Six M3 posts at x ±31, y -114, 2 and 120 (from the centre, x left, y rearward) hold up this top plate of an indoor robot car, which carries a 0.2 kg payload. On it sit a servo with a 22.8 x 12.2 mm body centred at y -113.8 and M2 ear holes 27.8 mm apart along y, a circuit board on M3 posts at (17.5, -17.5), (19.5, 29.5), (-28.5, -5) and (-28.5, 22), and a battery box on M3 screws at x ±20, y 77. Motor leads rise under the board, a ranger lead with a 12.3 x 5.7 mm plug passes down ahead of the board and up at y -78, and later add-ons need spare M3 holes, 9.5 mm kingpin holes at (±60, -53.5), 6 x 3 mm tab slots at (±31.5, -126) and the servo set crosswise; the yearly need is 2,000.

The payload hardly loads this plate. With 2 N midway between posts 116 mm apart, the moment is 58 N mm. The section through the kingpin holes and front window still has 99 mm of width, so 3 mm of material sees 0.4 MPa. Cast acrylic is enough, and a laser cuts all the openings in one pass.

The servo drops into a 12.7 x 23.3 mm window and rests on its ears. Separate ear holes would leave bridges only 1.15 mm wide, so each hole runs into the window as a keyhole. A second window crosses the first, for the add-on, and has the same 2.2 mm wide keyholes with their ends centred 27.8 mm apart. Separate 2.5 mm holes 28.8 mm apart would leave bridges of 1.5 mm, but the servo could not be screwed down there: they are 1 mm further apart than the ears' holes, and with 2.2 mm holes in the ears the M2 screws have only 0.7 mm of play to make that up.

Leads rise through a 24 x 34 mm window under the board. The ranger lead goes down through a 21 x 38 mm window and returns through a 14 x 7 mm slot, just large enough for its finished plug. Fourteen spare 3.2 mm holes take add-ons.

CAD program (CadQuery, mm):

```python
"""Upper deck."""

import cadquery as cq

LENGTH = 265
M3_CLEAR, M2_CLEAR = 3.2, 2.2
DECK_T = 3
NOSE_X, WAIST_X, LOBE_X, NOSE_R = 37, 54.5, 69.5, 5
DECK_QUARTER = [(WAIST_X, 35), (LOBE_X, 45), (LOBE_X, 63), (WAIST_X, 73), (WAIST_X, 95), (NOSE_X, LENGTH / 2)]
POST_X = 31
POST_YS = (-114, 2, 120)
POSTS = [(s * POST_X, y) for y in POST_YS for s in (1, -1)]
KINGPIN_AT, KINGPIN_D = (60, -53.5), 9.5
TAB_SLOT_AT, TAB_SLOT = (31.5, -126), (6, 3)
SPARE_HOLES = [(20, -127.5), (20, -87.5), (5.2, -67.5), (36, -36), (40, -84), (50, -84), (38, 111.5)]
FRONT_WINDOW_Y, FRONT_WINDOW = -45, (21, 38)
BOARD_WINDOW_Y, BOARD_WINDOW = 7, (24, 34)  # the leads' way under the carrier
RIBBON_SLOT_Y, RIBBON_SLOT = -78, (14, 7)  # passes the ranger lead's JST XH plug, 12.3 x 5.7
PAN_Y = -108.5
SERVO_L = 22.8
SERVO_W = 12.2
SERVO_AX = 6.1
EAR_PITCH = 27.8
SERVO_MID = SERVO_AX - SERVO_L / 2
CARRIER_Y = 6
CARRIER_HOLES = [(17.5, -23.5), (19.5, 23.5), (-28.5, -11), (-28.5, 16)]
BOX_Y = 77
BOX_SCREW_X = 20


def both_sides(points):
    return [(s * x, y) for x, y in points for s in (1, -1)]


def deck_blank():
    """Outline, with the post holes, kingpin holes and tab slots."""
    half = [(x, -y) for x, y in reversed(DECK_QUARTER)] + DECK_QUARTER
    return (
        cq.Workplane("XY")
        .polyline(half + [(-x, -y) for x, y in half])
        .close()
        .extrude(DECK_T)
        .edges("|Z")
        .edges("<Y or >Y")
        .fillet(NOSE_R)
        .pushPoints(POSTS)
        .circle(M3_CLEAR / 2)
        .cutBlind(DECK_T)
        .pushPoints(both_sides([KINGPIN_AT]))
        .circle(KINGPIN_D / 2)
        .cutBlind(DECK_T)
        .pushPoints(both_sides([TAB_SLOT_AT]))
        .rect(*TAB_SLOT)
        .cutBlind(DECK_T)
    )


window = (SERVO_W + 0.5, SERVO_L + 0.5)
ear_slot = EAR_PITCH + M2_CLEAR
board_window = cq.Sketch().rect(*BOARD_WINDOW).vertices().fillet(3)
ribbon_slot = cq.Sketch().rect(*RIBBON_SLOT).vertices().fillet(1)

deck = (
    deck_blank()
    .pushPoints(
        both_sides(SPARE_HOLES)
        + [(x, CARRIER_Y + y) for x, y in CARRIER_HOLES]
        + both_sides([(BOX_SCREW_X, BOX_Y)])
    )
    .circle(M3_CLEAR / 2)
    .cutBlind(DECK_T)
    # the servo's window, with a keyhole for each ear screw
    .pushPoints([(0, PAN_Y + SERVO_MID)])
    .rect(*window)
    .cutBlind(DECK_T)
    .pushPoints([(0, PAN_Y + SERVO_MID)])
    .slot2D(ear_slot, M2_CLEAR, 90)
    .cutBlind(DECK_T)
    # the same window and keyholes crosswise, for the steered version
    .pushPoints([(SERVO_MID, PAN_Y)])
    .rect(window[1], window[0])
    .cutBlind(DECK_T)
    .pushPoints([(SERVO_MID, PAN_Y)])
    .slot2D(ear_slot, M2_CLEAR)
    .cutBlind(DECK_T)
    .pushPoints([(0, FRONT_WINDOW_Y)])
    .rect(*FRONT_WINDOW)
    .cutBlind(DECK_T)
    .pushPoints([(0, BOARD_WINDOW_Y)])
    .placeSketch(board_window)
    .cutBlind(DECK_T)
    .pushPoints([(0, RIBBON_SLOT_Y)])
    .placeSketch(ribbon_slot)
    .cutBlind(DECK_T)
)

result = deck
```
